- Top plate of a six-arm drone hub. Datum: hub centre, x along one arm, arms every 60 degrees.
- Six root blocks, 55 mm wide, with outer faces at radius 207. Each has M3 threads at radii 164, 174 and 202, 24 mm to either side of the arm's line, and one on the line at 164.
- Twelve M3 posts: 133 mm along each arm, 23 mm to either side.
- Six walls, 1.5 mm thick, centred 178.5 mm out between the arms. Each has two tabs 20 mm wide, 40 mm either side of its middle, with 1.6 mm root radii.
- Eight M3 deck posts at x ±113, y ±61 and ±96.
- Hands must reach a 110 x 78 mm board cover below, centred at y 18. Signal leads pass up outside the deck, which reaches y ±122; the battery leads stay below the plate.
- Each arm pushes inward in the plate's plane with 3.6 kN; 650 N may stand on top.
- Outdoors. 150 a year.

The load lies mostly in the plane, so a flat carbon sheet suits it. I rout it from 2.5 mm twill laminate with a diamond cutter. Six screws beside each arm share 3.6 kN: 3600 / (6 x 3 x 2.5) = 80 MPa on the carbon, far below the 300 MPa or so at which such a sheet crushes at a screw hole.

The outline is a hexagon with a 56 mm wide tab over each root block, ending 0.2 mm short of the block's face. Its inner corners have 4.2 mm radii.

Wall slots are 1.7 mm wide, 0.2 mm more than the wall. They are 24.9 mm long, so that the tab's root radii and the slot's round ends don't foul. A 170 mm square hatch with 30 mm corners opens the way to the board and leaves the posts a closed ring of plate. Two 16 x 6 mm slots at y ±143 pass the leads just outside the deck. Twelve spare 3.2 mm holes are left for the user.

CAD program (CadQuery, mm):

```python
"""Upper plate."""

import math
import cadquery as cq

ARMS = 6
PLATE_T = 2.5
WALL_T = 1.5
HUB_APOTHEM = 182
HUB_WALL_APOTHEM = 178.5
ROOT_R = 207
ROOT_TAB_R, ROOT_TAB_W = ROOT_R - 0.2, 56
HATCH_W, HATCH_CORNER = 170, 30
HUB_POST_R, HUB_POST_Y = 133, 23
LEAD_SLOT_Y, LEAD_SLOT_L, LEAD_SLOT_W = 143, 16, 6
SPARE_HOLE_X = 146.5
FRONT_HOLE_X, FRONT_HOLE_Y = 35, 169
TAB_W, TAB_ROOT = 20, 1.6
HUB_TABS = (-40, 40)
SLOT_W = WALL_T + 0.2
SLOT_L = TAB_W + 2 * TAB_ROOT + SLOT_W
DECK_POST_X, DECK_POST_YS = 113, (-96, -61, 61, 96)
M3_CLEAR = 3.2
SOCKET_SCREW_XS = (-5, -33, -43)
SOCKET_SCREW_Y = 24
SOCKET_KEY_X = -43
POCKET_CORNER = 4.2
SIDES = (1, -1)


def turned(point, angle):
    """A point of the plane, turned about the origin."""
    c, s = math.cos(math.radians(angle)), math.sin(math.radians(angle))
    return point[0] * c - point[1] * s, point[0] * s + point[1] * c


ARM_ANGLES = [360 / ARMS * k for k in range(ARMS)]
WALL_ANGLES = [a - 90 for a in ARM_ANGLES]
SOCKET_HOLES = [turned((ROOT_R + x, s * SOCKET_SCREW_Y), a) for a in ARM_ANGLES for x in SOCKET_SCREW_XS for s in SIDES]
KEY_HOLES = [turned((ROOT_R + SOCKET_KEY_X, 0), a) for a in ARM_ANGLES]
HUB_POSTS = [turned((HUB_POST_R, s * HUB_POST_Y), a) for a in ARM_ANGLES for s in SIDES]
DECK_POSTS = [(s * DECK_POST_X, y) for s in SIDES for y in DECK_POST_YS]
LEAD_SLOTS = [(0, s * LEAD_SLOT_Y) for s in SIDES]


def hub_blank():
    """The hexagonal hub with a root tab at each corner, its corners rounded."""
    half_angle = math.radians(180 / ARMS)
    # where the side of a root tab meets the flat of the hub
    root_x = (HUB_APOTHEM - ROOT_TAB_W / 2 * math.sin(half_angle)) / math.cos(half_angle)
    tab = [
        (root_x, -ROOT_TAB_W / 2),
        (ROOT_TAB_R, -ROOT_TAB_W / 2),
        (ROOT_TAB_R, ROOT_TAB_W / 2),
        (root_x, ROOT_TAB_W / 2),
    ]
    outline = [turned(p, a) for a in ARM_ANGLES for p in tab]
    return (
        cq.Workplane("XY")
        .polyline(outline)
        .close()
        .extrude(PLATE_T)
        .edges("|Z")
        .filter(lambda e: math.hypot(e.Center().x, e.Center().y) < ROOT_TAB_R)
        .fillet(POCKET_CORNER)
        .edges("|Z")
        .filter(lambda e: math.hypot(e.Center().x, e.Center().y) > ROOT_TAB_R)
        .fillet(TAB_ROOT)
    )


spare = [(s * SPARE_HOLE_X, y) for s in SIDES for y in DECK_POST_YS] + [(s * FRONT_HOLE_X, t * FRONT_HOLE_Y) for s in SIDES for t in SIDES]

hatch = (
    cq.Workplane("XY")
    .rect(HATCH_W, HATCH_W)
    .extrude(PLATE_T)
    .edges("|Z")
    .fillet(HATCH_CORNER)
)
lead_slots = cq.Workplane("XY").pushPoints(LEAD_SLOTS).slot2D(LEAD_SLOT_L, LEAD_SLOT_W).extrude(PLATE_T)
holes = (
    cq.Workplane("XY")
    .pushPoints(SOCKET_HOLES + HUB_POSTS + KEY_HOLES + DECK_POSTS + spare)
    .circle(M3_CLEAR / 2)
    .extrude(PLATE_T)
)

plate = hub_blank().cut(hatch).cut(lead_slots).cut(holes)
for a in WALL_ANGLES:
    wall_slots = (
        cq.Workplane("XY")
        .transformed(rotate=(0, 0, a))
        .pushPoints([(HUB_WALL_APOTHEM, s) for s in HUB_TABS])
        .slot2D(SLOT_L, SLOT_W, 90)
        .extrude(PLATE_T)
    )
    plate = plate.cut(wall_slots)

result = plate
```
